- Right-hand side of the case of a bench plate reader. The top and left side are one bent sheet; joined to it, this part completes a cover that slides on from the rear.
- Datum: x from the case's middle, y back from the bezel's rear edge, z up from the bench.
- Top sheet: a lap turned down inside the corner, outer face at x = 106.5, flat from z = 201 to 213.
- Chassis floor: underside at z = 10, with M4 nuts at x = 98.5 and y = 60, 185 and 325. The front and rear walls end at x = 105.5; the rear wall's outer face is at y = 369.5.
- Bezel: its side is at x = 108, and the cover should lie flush with it.
- Room light must stay out. Labs wipe the case with water or 70% ethanol.
- Our press brake can't fold a deep U.
- 600 a year.

The brake rules out a one-piece cover, so this side is an L with a single bend, spot welded to the top sheet's lap. It is laser-cut from 1.5 mm steel, which exactly fills the step from the lap at 106.5 to the bezel's side at 108. The blank's edges are brushed before bending, and the cover is powder coated black.

The wall stands from z = 8.5 to 214.5. It covers the lap by 13.5 mm, of which 12 mm is flat enough for the welds, and the overlap also closes the joint to light.

Left bare, the two ends would let light in. The wall's inner face is at x = 106.5 and the chassis walls end at 105.5, so a 1 mm slit runs up the front wall and the rear wall. Foam on this part would be scraped off by the rear wall's edge as the cover slides on. The chassis's designer is therefore asked for a strip of soft black foam, 3 mm thick and 6 mm wide, up the inner face of each wall from the floor to the lap, stuck on after coating. Without the strips the slits stay open. Each strip is to stand 2 mm past the wall's end, so that this side, whose inner face is left plain, slides along it and squeezes it by 1 mm. This side's front edge could catch the rear strip and peel it off the wall, so whoever fits the cover holds that foam in with a slip of thin card until the edge is past, then draws the card out to the rear. The model below is of this side only and doesn't include the foam strips.

At the bottom a 16 mm lip turns in under the chassis floor, so the screws go in from below and none show on the side. Their 4.5 mm holes leave 0.25 mm of play all round an M4 screw. The hole edges stay 4.2 mm clear of the bend, so bending doesn't pull them oval.

The sheet starts 0.8 mm behind the bezel, so it can't rub the bezel as it slides home, and ends 0.5 mm past the rear wall.

CAD program (CadQuery, mm):

```python
"""Cover side."""

import cadquery as cq

M4_FREE = 4.5

WIDTH = 216
TOP = 216
DEPTH = 370
SHEET = 1.5
FOOT_H = 10
SEAM = 0.8
COVER_LIP = 16
BOTTOM = FOOT_H - SHEET
COVER_SCREWS = [(197 / 2, y) for y in (60, 185, 325)]

outside, inside = WIDTH / 2, WIDTH / 2 - SHEET
lip = WIDTH / 2 - COVER_LIP

sheet = (
    cq.Workplane("XZ", origin=(0, SEAM, 0))
    .polyline(
        [
            (lip, BOTTOM),
            (outside, BOTTOM),
            (outside, TOP - SHEET),
            (inside, TOP - SHEET),
            (inside, FOOT_H),
            (lip, FOOT_H),
        ]
    )
    .close()
    .extrude(-(DEPTH - SEAM))
)

# The bend, with inside radius SHEET
sheet = sheet.edges("|Y and >X and <Z").fillet(2 * SHEET)
sheet = sheet.edges(
    cq.selectors.NearestToPointSelector((inside, (SEAM + DEPTH) / 2, FOOT_H))
).fillet(SHEET)

screw_holes = (
    cq.Workplane("XY", origin=(0, 0, BOTTOM))
    .pushPoints(COVER_SCREWS)
    .circle(M4_FREE / 2)
    .extrude(SHEET)
)

result = sheet.cut(screw_holes)
```
